Seven outlets release peroxide fog from the top of a robot's head; please design one that serves all seven places. The cap is PP with a flat roof 10 mm thick. It has M20 × 1.5 threads right through, one in the centre and six on a radius of 57 mm. The flat part ends at a radius of 75 mm. A fan pushes the fog with less than 200 Pa, so pressure is no load. Droplets that settle should run back inside, and the edge of the threaded hole should be covered. Fog passes for hours at a time, and the head is wiped daily. Outlets are fitted by hand and may be unscrewed for cleaning. Seven per robot makes 2,100 a year.

PP stands up to the peroxide and expands with the cap, so I turn the nozzle from PP bar. The thread and bore are cut first, then the cone in soft jaws. At 2,100 a year this avoids a mould whose cavity must split or unscrew to free the outside thread.

The bore is 14 mm, straight and open at both ends, so settled droplets can run back. It leaves 2 mm of wall at the thread's relief, which is 18 mm across.

The threaded end is 10 mm long, flush with the underside of the roof. Seven millimetres of it carry thread, more than four turns, and the 3 mm relief lets the collar seat fully.

The 28 mm collar covers the hole's edge and gives fingers a grip. At the outer places it ends 71 mm from the axis, still on the flat. Above it a cone rises to 8 mm, so cloths don't catch.

CAD program (OpenSCAD, mm):

```openscad
// Nozzle.

$fn = 96;

CAP_ROOF = 10;
NOZZLE_D = 28;
NOZZLE_H = 8;
NOZZLE_BORE = 14;
NOZZLE_THREAD = [20, 1.5];
RELIEF = 3;

d = NOZZLE_THREAD[0];

module nozzle() {
    rotate_extrude()
        polygon([
            [NOZZLE_BORE / 2, -CAP_ROOF],
            [d / 2 - 1, -CAP_ROOF],
            [d / 2, 1 - CAP_ROOF],
            [d / 2, -RELIEF],
            [d / 2 - 1, -RELIEF],
            [d / 2 - 1, 0],
            [NOZZLE_D / 2, 0],
            [NOZZLE_D / 2, 3],
            [NOZZLE_BORE / 2 + 2, NOZZLE_H],
            [NOZZLE_BORE / 2, NOZZLE_H]
        ]);
}

nozzle();
```
